In the boot of a toy robot the last gear runs free on a 3 mm axle. Your part, fixed to the axle, is what it drives, and it must let the gear slip when a child pushes the robot.

Take the gear's clutch face as zero, outward positive. Six radial V teeth stand 0.75 mm out of it, from radius 4.6 to 7, with 45 degree flanks. A spring of 4.3 N/mm holds the gear against you with 15 N, and it should slip at about 0.12 N m. The axle is knurled from 1 to 6 mm.

The case's wall begins at 3.5 mm and is 2 thick, with a 6.2 mm hole. The axle has no other bearing on this side, so your part runs in that hole. The wheel's hub begins at 7.2 mm. A neighbouring pinion passes 8.4 mm from the axis. Greased, indoors; 120,000 a year.

Slipping under a spring and running in a nylon wall are both jobs for acetal. The part is round with a grooved face, so it moulds in a simple two-part tool at this volume.

Six V grooves match the gear's teeth. They run from radius 4.3 mm out through the rim at 7.8, longer than the teeth at both ends, so that the teeth cannot catch there as they drop in. With 15 N at a mean radius of 5.8 mm, 45 degree flanks and a friction of 0.15, the teeth start to climb at 15 x 5.8 x 1.35 = 0.12 N m. To pass, they push the spring back 0.75 mm, where it gives 15 + 0.75 x 4.3 = 18.2 N, so the gear slips only at 18.2 x 5.8 x 1.35 = 0.14 N m, a fifth too much. The spring must be fitted 0.7 mm longer, to start from 12 N: it then gives 15.2 N at the top, and the gear slips at 0.12 N m. This part stays as it is.

The disc is 15.6 mm across, which leaves the pinion 0.6 mm, and 2.8 thick. An 8 mm shoulder ends at 3.3 mm, 0.2 short of the wall. From there a 6 mm hub passes through the hole as the axle's bearing and ends at 6.5 mm, clear of the wheel.

The bore is 2.95 mm, pressed on the knurl, and opens to 3.4 mm at its mouth.

The part in CadQuery (millimetres):

```python
"""Clutch dog."""

import cadquery as cq

PLAY = 0.2
AXLE_D = 3
CASE_TO = 12
CLUTCH_TEETH = 6
CLUTCH_X = 8.5
CLUTCH_GROOVE_R = (4.3, 8)
WHEEL_X = 17


def turned(profile):
    """A profile of (diameter, level) pairs, revolved about the Z axis. It is closed over the axis."""
    points = [(0, profile[0][1])] + [(d / 2, w) for d, w in profile] + [(0, profile[-1][1])]
    return cq.Workplane("XZ").polyline(points).close().revolve(360, (0, 0, 0), (0, 1, 0))


CLUTCH_HUB_D = 6


def clutch_teeth(inner, outer):
    """Radial V teeth on the face z = 0, between two radii."""
    tooth = (
        cq.Workplane("YZ")
        .workplane(offset=inner)
        .polyline([(-1.1, -0.2), (1.1, -0.2), (0.15, 0.75), (-0.15, 0.75)])
        .close()
        .extrude(outer - inner)
    )
    return [tooth.rotate((0, 0, 0), (0, 0, 1), 360 * k / CLUTCH_TEETH) for k in range(CLUTCH_TEETH)]


part = turned(
    [
        (15.6, 0), (15.6, 2.8), (8, 2.8), (8, CASE_TO - CLUTCH_X - PLAY), (CLUTCH_HUB_D, CASE_TO - CLUTCH_X - PLAY),
        (CLUTCH_HUB_D - 0.1, WHEEL_X - CLUTCH_X - 2),
    ]
)
part = part.cut(turned([(3.5, -0.1), (AXLE_D - 0.05, 0.4), (AXLE_D - 0.05, 9)]))
for tooth in clutch_teeth(*CLUTCH_GROOVE_R):
    part = part.cut(tooth)

result = part
```
